This deck closes the top of a robot's frame, carries the head's turning drive and takes the load when someone lifts the robot. Origin: neck axis, underside of the deck; x forward, z up.

- Frame below: M3 nuts at (±22, ±55).
- Lifting: four ribs push up at x = −80, y = ±16 and ±34, 200 N in all.
- Head bearing housing on top: four 2.9 mm tapping screws from below, on a radius of 27 at 45°.
- A 29.2 mm sleeve turns in the middle. Its lug, 40° wide and 20.4 in radius, points forward and must stop at ±65°.
- Servo: output at (−46, 0) facing down, ears against the underside. Its case, 40.4 × 20 mm, passes up through the deck with its middle at y = 10.1. Ear holes are 49.5 × 10 mm apart.
- A 16 mm grommet at (−46, −34).
- Chest front: screw bosses end at x = 52, y = ±38, z = 13.

2,000 a year.

Lifting sets the section. The ribs push 58 mm behind the rear frame screws, so 200 N bends the deck with 11.6 N m. A flat 2 mm sheet would see over 160 MPa beside the servo's window, and mild steel can yield at 140. Side edges turned up to 12 mm bring the lengthwise bending to about 70 MPa, at the rear frame screws. But the ribs push between these edges, and the flat strip behind the servo's window, 24 mm wide, has to carry their load across: taken alone it bends with 4 N m and would see about 250 MPa. The sheet beside the window takes a part of this, but not surely enough. So the rear edge is turned up too, to 9 mm between y = ±50, which brings the strip to about 95 MPa. Beyond the ends of this edge 1.5 N m is left, and the flat strip bears that at about 95 MPa as well. The bend begins at x = −80, so the ribs still push on flat sheet; the edge reaches x = −84, where the chest's shell has room for it. Its top lies 4 mm below the axes of the chest's screws, so a driver and the screws' 6.6 mm heads pass over it.

Laser cutting and bending suit 2,000 a year and put all the holes in one blank. DC01 bends easily; zinc plating protects it.

The sleeve runs in a 31 mm hole. A notch of 21.2 mm radius opens ahead of it to 85° each way. With the lug's own 20° each way, the notch's ends stop the head at 65°, so no separate stop is needed.

The servo's window has 0.15 mm of play on each side and a small notch for its lead. Clinch nuts hold its screws, because 2 mm is thin for threads. A fourth flange, at the front, takes the chest's two screws.

The model, in CadQuery:

```python
"""Neck deck, drawn at its height in the robot: its underside lies at z = 510, which is the brief's z = 0."""

import math
import cadquery as cq

CLINCH = 4.2
FRAME_T = 2
DECK_GROMMET = (16, 12, 21, 2)
PAN_LEAD = (-46, -34)
DECK_Z = 510
DECK_SCREW = (22, 55)
DECK_FRONT = 52
CHEST_SCREW = (38, 523)
DECK_BACK = -80
DECK_HALF = 66
DECK_EDGE = 12
DECK_REAR = (50, 9)  # the turned-up rear edge: half its length, and its height
SERVO_CASE = (40.4, 20)
SERVO_MIDDLE = -10.1
SERVO_HOLES = (49.5, 10)
SERVO_WINDOW = (SERVO_CASE[1] + 0.3, SERVO_CASE[0] + 0.3)
SERVO_NOTCH = 3.2
OVERRUN = 5
PAN_TEETH = 46
PAN_RANGE = 60
PAN_POST = 27
PAN_LUG = 20


def polar(radius, degrees):
    return radius * math.cos(math.radians(degrees)), radius * math.sin(math.radians(degrees))


def pairs(spots):
    """Each spot (a, b), and its twin at (a, -b)."""
    return [(a, way * b) for a, b in spots for way in (1, -1)]


def grid(size):
    """The corners of a rectangle about the origin."""
    return pairs([(size[0] / 2, size[1] / 2), (-size[0] / 2, size[1] / 2)])


def mirrored(*corners):
    """The outline that has these corners on one side of its first axis, and the same on the other."""
    return [*corners, *[(a, -b) for a, b in corners[::-1]]]


def plan(z):
    return cq.Workplane("XY", origin=(0, 0, z))


def flange(corner, inward, long, high, t):
    """A turned-up edge with its bend, from the bend's outer corner; the bend's inside radius is t."""
    inward = cq.Vector(*inward)
    plane = cq.Plane(origin=corner, xDir=inward, normal=inward.cross(cq.Vector(0, 0, 1)))
    outer = 2 * t - 2 * t * math.sqrt(0.5)
    inner = 2 * t - t * math.sqrt(0.5)
    return (
        cq.Workplane(plane)
        .moveTo(2 * t, 0)
        .threePointArc((outer, outer), (0, 2 * t))
        .lineTo(0, high)
        .lineTo(t, high)
        .lineTo(t, 2 * t)
        .threePointArc((inner, inner), (2 * t, t))
        .close()
        .extrude(long / 2, both=True)
        .faces(">Z")
        .edges(cq.selectors.ParallelDirSelector(inward))
        .fillet(3)
    )


SERVO_SCREWS = [(x + SERVO_MIDDLE, y) for x, y in grid(SERVO_HOLES)]


def servo_window(t):
    """About the servo's output. The lead passes the notch as the case goes in."""
    window = (
        plan(DECK_Z)
        .center(-PAN_TEETH, -SERVO_MIDDLE)
        .rect(*SERVO_WINDOW)
        .extrude(t)
        .edges("|Z")
        .fillet(1)
    )
    notch = (
        plan(DECK_Z)
        .center(-PAN_TEETH, SERVO_WINDOW[1] / 2 - SERVO_MIDDLE)
        .slot2D(2 * SERVO_NOTCH, SERVO_NOTCH, 90)
        .extrude(t)
    )
    return window.union(notch)


t, (y, z), stop = FRAME_T, CHEST_SCREW, PAN_RANGE + OVERRUN + PAN_LUG

# the sleeve's lug swings here
notch = (
    plan(DECK_Z)
    .circle(21.2)
    .extrude(t)
    .intersect(plan(DECK_Z).polyline(mirrored((30, 30), polar(30, stop), polar(3, stop))).close().extrude(t))
)

deck = (
    plan(DECK_Z)
    .polyline(
        mirrored(
            (DECK_FRONT - 2 * t, y + 7),
            (DECK_FRONT - 2 * t - 4, y + 7),
            (34, DECK_HALF - 2 * t - 3),
            (30, DECK_HALF - 2 * t),
            (DECK_BACK + 8, DECK_HALF - 2 * t),
            (DECK_BACK, DECK_HALF - 12),
        )
    )
    .close()
    .extrude(t)
    .edges("|Z and <X")
    .fillet(4)
    .faces(">Z")
    .workplane(origin=(0, 0, 0))
    .hole(2 * 15.5)
    .pushPoints([(b - PAN_TEETH, -a) for a, b in SERVO_SCREWS])
    .hole(CLINCH)
    .polarArray(PAN_POST, 45, 360, 4)
    .hole(2 * 1.6)
    .rarray(2 * DECK_SCREW[0], 2 * DECK_SCREW[1], 2, 2)
    .hole(2 * 1.7)
    .pushPoints([PAN_LEAD])
    .hole(DECK_GROMMET[0])
    .cut(notch)
    .cut(servo_window(t))
)

edge = flange(((30 + DECK_BACK + 8) / 2, DECK_HALF, DECK_Z), (0, -1, 0), 30 - DECK_BACK - 8, DECK_EDGE, t)

half, high = DECK_REAR
# it begins behind the ribs' line, and stiffens the strip that they push on
rear = flange((DECK_BACK - 2 * t, 0, DECK_Z), (1, 0, 0), 2 * half, high, t)

chest_screws = (
    cq.Workplane("YZ", origin=(DECK_FRONT - t, 0, 0))
    .pushPoints([(y, z), (-y, z)])
    .circle(2)
    .extrude(t)
)
front = flange((DECK_FRONT, 0, DECK_Z), (-1, 0, 0), 2 * y + 14, z + 6 - DECK_Z, t).cut(chest_screws)

result = deck.union(edge).union(edge.mirror("XZ")).union(rear).union(front)
```
